We need 300,000 terminal lugs a year, six for each 100 A breaker. Each joins one copper or aluminium cable, up to 14.6 mm across its bare strands, to a copper strap, and withstands a pull of 200 N on the cable.

Measure from the centre of the strap's screw hole, on its upper face. The strap is 3 mm thick, 18.8 mm wide and ends 9 mm toward the cable. An M5 x 10 screw comes up through it, with a 1.2 mm washer under the head. A 1/2-20 UNF screw comes down on the same axis and clamps the cable; allow for 23 N m on it.

The lug slides in from the cable's side, between insulating walls 19.2 mm apart and under a bridge 28.8 mm up. It has 9.3 mm of room inward from the hole. The six together may weigh 0.28 kg.

Six lugs of 4.8 cm³ would weigh 256 g in copper, nearly the whole allowance. In aluminium 6061-T6 they weigh 78 g. The cable bore runs straight through, so an extrusion can have it from the start. It is sawn into 18 mm lengths, and the two threads, on one axis, are drilled and tapped. Tin keeps the contact faces from oxidising.

The 16 mm bore takes the 14.6 mm cable with room for stray strands. In a width of 18.8 mm it leaves side walls of 1.4 mm. They hold the clamping force of about 23 N m / (0.2 x 12.7 mm) = 9.1 kN: 9,100 N / (2 x 1.4 x 18 mm) = 180 MPa, below the alloy's yield point of about 240 MPa.

The floor is 6.3 mm thick. The M5 screw enters it by 10 - 1.2 - 3 = 5.8 mm and so stays clear of the cable. Above the bore, at least 4.3 mm of thread holds the clamping screw.

The part in CadQuery (millimetres):

```python
"""Lug."""

import cadquery as cq

LUG_L = 18
LUG_W = 18.8
LUG_H = 27.5
BORE_D = 16
BORE_H = 14.3
CABLE_SCREW_D = 12.7
COUNTERSINK_D = 14.5

lug = (
    cq.Workplane("XY")
    .box(LUG_L, LUG_W, LUG_H, centered=(True, True, False))
    .edges("|X")
    .fillet(0.5)
    .faces(">X")
    .workplane(origin=(0, 0, BORE_H))
    .hole(BORE_D)
    .faces(">Z")
    .workplane(origin=(0, 0, 0))
    .cskHole(CABLE_SCREW_D, COUNTERSINK_D, 90, depth=LUG_H - BORE_H)
    .faces("<Z")
    .workplane(origin=(0, 0, 0))
    .hole(5, BORE_H)
)

result = lug
```
